- Fixed half of a folding drone arm's hinge.
- Datum: centre of the joint face on the arm's axis; x outward, y to the hinge side, z along the hinge.
- Carbon tube behind it: 39.96 mm outside, ending at x = -5, with 4.1 mm rivet holes drilled through it along z at x = -24. A bundle of leads passes through.
- Hinge: 8 mm shoulder screw at (0, 38). The moving half is 28 mm thick there over its bearings, and its 47 mm round face closes against this part.
- Folding: 120° to the hinge side. A nose on the moving half then stops on this part at (-9, 23.5), and the latch lever, whose web has its inner face at y = -39 when shut, must rest on this part too.
- Latch lever at y below -16: turns on a 6 mm pin at (-20, -29.5); its cheeks are 38.4 mm apart inside.
- Lever's lock: a 4 mm pin at (-8, -30.5) enters by 3.8 mm; the lever must still be able to tighten.
- Two 11 mm springs push the lever at x = -37, z = ±9.
- Load: 104 N m of bending from rotor lift, about an axis within 15° of y.
- 600 a year.

Tube seat, hinge ears and latch lug must keep their places to each other, so I mill them from one piece of 6061 bar, 48 mm high and 44 mm long behind the joint face. Inside corners of 7.5 mm suit a stiff cutter.

- **Tube:** a 40.2 mm seat, 39 mm deep, leaves 0.12 mm all round for epoxy. Two rivet holes set the hinge's angle. A 34 mm way passes the leads. The leads are drawn over its rim at the joint face each time the arm folds, and a sharp rim can cut their insulation, so it has a 1 mm round. This starts 0.4 mm behind the land: the face falls back by 0.3 mm at the hinge side, where the leads bear, and a round from the land's level would leave an edge there. The leads also run over the rim of the moving half's way, so I have asked its designer for a 1 mm round there too.
- **Ears:** 28.1 mm apart and 9.95 mm thick, reamed in line.
- **Joint face:** only a 16 mm wide land in the middle bears; the sides fall back by up to 1 mm. The latch thus also pulls the hinge tight. With the pull taken at mid-height, 104 N m over 20 mm is 5.2 kN. The way's rounded mouth leaves about 90 mm² to bear it, so the pressure is 58 MPa, far below the yield of 6061-T6.
- **Latch lug:** 38 mm high, to fit between the cheeks. The lock's hole is 5.7 mm for a 4 mm pin, so the lever can tighten but not lift. Shallow pockets hold the springs.

The model, in build123d:

```python
"""Fold fork. The toe of its lug catches the latch lever while the arm is folded."""

from build123d import *

GLUE_GAP = 0.2
BLEND = 7.5
LEAD_IN = 0.5
TUBE_D, TUBE_BORE, SLEEVE_D, WAY_D = 40, 37, 47, 34  # standard 40 x 37 carbon arm tube
WAY_MOUTH_D, WAY_MOUTH_DEPTH, WAY_ROUND = 36.1, 0.4, 1  # the round starts below the relieved sides, where the leads bear
RIVET_HOLE = 4.1
RIVET_SPOT_D = 9
RIVET_SEAT_R = 23.1
FORK_RIVET_X = -24
KNUCKLE_L = 44
KNUCKLE_H = 48
KNUCKLE_STOP = 5
EAR_ROOT = 22
PIVOT_Y = 38
PIVOT_D = 8
EAR_R = 9.5
TONGUE_T = 25
BUSH_FLANGE_T = 1.5
FORK_GAP = TONGUE_T + 2 * BUSH_FLANGE_T + 0.1
LAND_Y, LAND_RELIEF = 8, 1  # the fork bears on a land in its middle, so the latch also draws the pivot tight
LATCH_X = -20
LATCH_Y = -29.5
PIN_D = 6
LATCH_BOSS_R = 6
LUG_H = 38
STEP_Y = -16
TOE_Y = -37.3
SPRING_X = -37
SPRING_Z = (-9, 9)
SPRING_D = 11
SPRING_SEAT = 1.5
SAFETY_AT = (-8, -30.5)
SAFETY_HOLE, SAFETY_OFFSET = 5.7, 0.4  # lets the lever tighten but not lift
CUT = Mode.SUBTRACT
ON_END = (Align.CENTER, Align.CENTER, Align.MIN)
DOWN = (0, 0, -1)
OUT = (1, 0, 0)
LEFT = (0, 1, 0)


def block(x0, x1, y0, y1, z0, z1, mode=Mode.ADD):
    with Locations(((x0 + x1) / 2, (y0 + y1) / 2, (z0 + z1) / 2)):
        Box(abs(x1 - x0), abs(y1 - y0), abs(z1 - z0), mode=mode)


def rod(d, at, way, length, mode=Mode.ADD, end_d=None):
    """A cylinder, or a cone that ends in end_d, from a point along a direction."""
    with Locations(Plane(at, z_dir=way)):
        if end_d is None:
            Cylinder(d / 2, length, align=ON_END, mode=mode)
        else:
            Cone(d / 2, end_d / 2, length, align=ON_END, mode=mode)


def outline(corners, plane=Plane.XY):
    """A closed polygon; a third number rounds that corner."""
    with BuildSketch(plane) as sketch:
        Polygon(*[c[:2] for c in corners], align=None)
        for x, y, r in (c for c in corners if len(c) > 2 and c[2]):
            fillet(sketch.vertices().sort_by_distance((x, y, 0))[0], r)
    return sketch.sketch


def hole(at, along, d, depth, **more):
    """A plain hole; flat=True gives it a flat floor, ream=True a reamed wall, bore=True a bored one."""
    return dict(at=tuple(at), along=tuple(along), d=d, depth=depth, **more)


def drill(holes):
    for h in holes:
        rod(h["d"], h["at"], h["along"], h["depth"], CUT)
        if "tap" in h:
            rod(h["tap"], h["at"], h["along"], h["tap_depth"], CUT)


def bore(d, at, way, depth):
    """A seat with a lead-in chamfer at its mouth."""
    rod(d, at, way, depth, CUT)
    rod(d + 2 * LEAD_IN, at, way, LEAD_IN, CUT, d)


def rivet_holes(x, side, outside):
    """A spot face and its hole in the top (1) or the underside (-1) of a tube's seat."""
    return [hole((x, 0, side * outside), (0, 0, -side), RIVET_SPOT_D, outside - RIVET_SEAT_R, flat=True),
            hole((x, 0, side * RIVET_SEAT_R), (0, 0, -side), RIVET_HOLE, RIVET_SEAT_R - TUBE_BORE / 2, through=True)]


FORK_HOLES = [
    hole((0, PIVOT_Y, KNUCKLE_H / 2), DOWN, PIVOT_D, KNUCKLE_H, ream=True, through=True),
    hole((LATCH_X, LATCH_Y, LUG_H / 2), DOWN, PIN_D - 0.03, LUG_H, ream=True, through=True),
    hole((SAFETY_AT[0], SAFETY_AT[1] + SAFETY_OFFSET, LUG_H / 2), DOWN, SAFETY_HOLE, LUG_H, through=True),
    *(h for s in (1, -1) for h in rivet_holes(FORK_RIVET_X, s, KNUCKLE_H / 2)),
    *(hole((SPRING_X, -SLEEVE_D / 2 - 1, z), LEFT, SPRING_D + 0.5, SPRING_SEAT + 1, flat=True) for z in SPRING_Z)]

side, boss = SLEEVE_D / 2, LATCH_X - LATCH_BOSS_R
corners = [(-KNUCKLE_L, -side), (boss, -side), (boss, LATCH_Y - LATCH_BOSS_R, 4), (-LAND_RELIEF, TOE_Y, 1), (0, -LAND_Y), (0, LAND_Y),
           (-LAND_RELIEF, PIVOT_Y), (1 - EAR_R, PIVOT_Y), (-EAR_ROOT, side), (-KNUCKLE_L, side)]
with BuildPart() as fork:
    with BuildSketch() as plan:
        add(outline(corners))
        with Locations((0, PIVOT_Y)):
            Circle(EAR_R)
    with BuildSketch() as rounded:
        add(offset(offset(plan.sketch, BLEND, mode=Mode.PRIVATE), -BLEND, mode=Mode.PRIVATE))
    extrude(rounded.sketch, KNUCKLE_H / 2, both=True)
    for s in (1, -1):  # room for the lever's cheeks
        block(-KNUCKLE_L, 0, -KNUCKLE_L, STEP_Y, s * LUG_H / 2, s * KNUCKLE_H, CUT)
    block(-KNUCKLE_L, 2 * EAR_R, side, 2 * PIVOT_Y, -FORK_GAP / 2, FORK_GAP / 2, CUT)
    bore(TUBE_D + GLUE_GAP, (-KNUCKLE_L, 0, 0), OUT, KNUCKLE_L - KNUCKLE_STOP)
    way = [(-KNUCKLE_L, 0), (0, 0), (0, WAY_MOUTH_D / 2), (-WAY_MOUTH_DEPTH, WAY_MOUTH_D / 2),
           (-WAY_MOUTH_DEPTH, WAY_D / 2, WAY_ROUND), (-KNUCKLE_L, WAY_D / 2)]
    revolve(outline(way), Axis.X, mode=CUT)  # its round mouth spares the leads
    drill(FORK_HOLES)

result = fork.part
```
